The front bumper of a floor robot floats on two pins, 2,000 a year. Each is fixed in the bumper and slides in a bracket on the frame. Measure rearward from the mouth of the bumper's socket:

- socket: 5.97 mm bore, 12 mm deep, running forward from 0
- bracket's front leg: 8 to 16 mm, with a 6.4 mm hole
- open window behind it: 16 to 27 mm, 18 mm high
- slot 6.3 mm high: 27 to 43 mm
- light beam of the bumper switch: at 50 mm

The bumper moves back 6 mm and swings 1.7° each way. A spring pushes it outward with 2.5 N at rest and 5.5 N at full travel, and the pin has to stop it against the leg's rear face. The beam must be clear at rest and broken within 2 mm of travel. Rubber buffers take the blows. Expect dust and splashes.

A plain 6 mm pin does three jobs here: guide, stop and switch flag. Bright stainless 303 bar, ground to h6, already has the diameter and finish to slide, does not rust in the splashes and turns easily.

In the 5.97 mm socket it has 0.022 to 0.03 mm of interference. Ordinary drawn bar will not do: at h9 it may measure only 5.97 mm, which leaves no grip, and the spring could push the bumper off the pin. It goes in 11 mm, which leaves 1 mm at the bottom so that it never seats on trapped chips. In the leg's 6.4 mm hole it has 0.4 mm of play over 8 mm, enough to tilt almost 3° where 1.7° is needed.

A groove 5 mm in diameter and 0.8 mm wide starts at 16 mm, level with the leg's rear face. An E-clip there stops the bumper, and can be fitted through the window. The rear end lies at 48.8 mm, so the beam breaks after 1.2 mm. Overall length is 59.8 mm, with 0.5 mm chamfers to lead both ends in.

The part in OpenSCAD (millimetres):

```openscad
// Bumper pin. z runs rearward, and the mouth of the bumper's socket is at z = 6.

$fn = 96;

BUMPER_TRIP = 1.2;
BUMPER_BOSS_Y = -164;
BUMPER_SLEEVE = 6;
BUMPER_SOCKET = 12;
BUMPER_BRACKET_Y = [-150, -115];
BUMPER_LEG = 8;
BUMPER_BEAM_Y = -108;
BUMPER_PIN_END = BUMPER_BEAM_Y - BUMPER_TRIP;  // the pin breaks its switch's beam at a fifth of its travel

// The end of a pin's profile: an E-clip groove from z, then a chamfered tip.
function grooved(r, z, groove, width, end) = [
    [r, z], [groove / 2, z], [groove / 2, z + width], [r, z + width],
    [r, end - 0.5], [r - 0.5, end], [0, end]
];

BUMPER_PIN_CLIP = BUMPER_BRACKET_Y[0] + BUMPER_LEG - BUMPER_BOSS_Y;
BUMPER_PIN_TIP = BUMPER_SLEEVE - BUMPER_SOCKET + 1;
BUMPER_PIN = concat(
    [[0, BUMPER_PIN_TIP], [2.5, BUMPER_PIN_TIP], [3, BUMPER_PIN_TIP + 0.5]],
    grooved(3, BUMPER_PIN_CLIP, 5, 0.8, BUMPER_PIN_END - BUMPER_BOSS_Y)
);

module bumper_pin() {
    rotate_extrude() polygon(BUMPER_PIN);
}

bumper_pin();
```
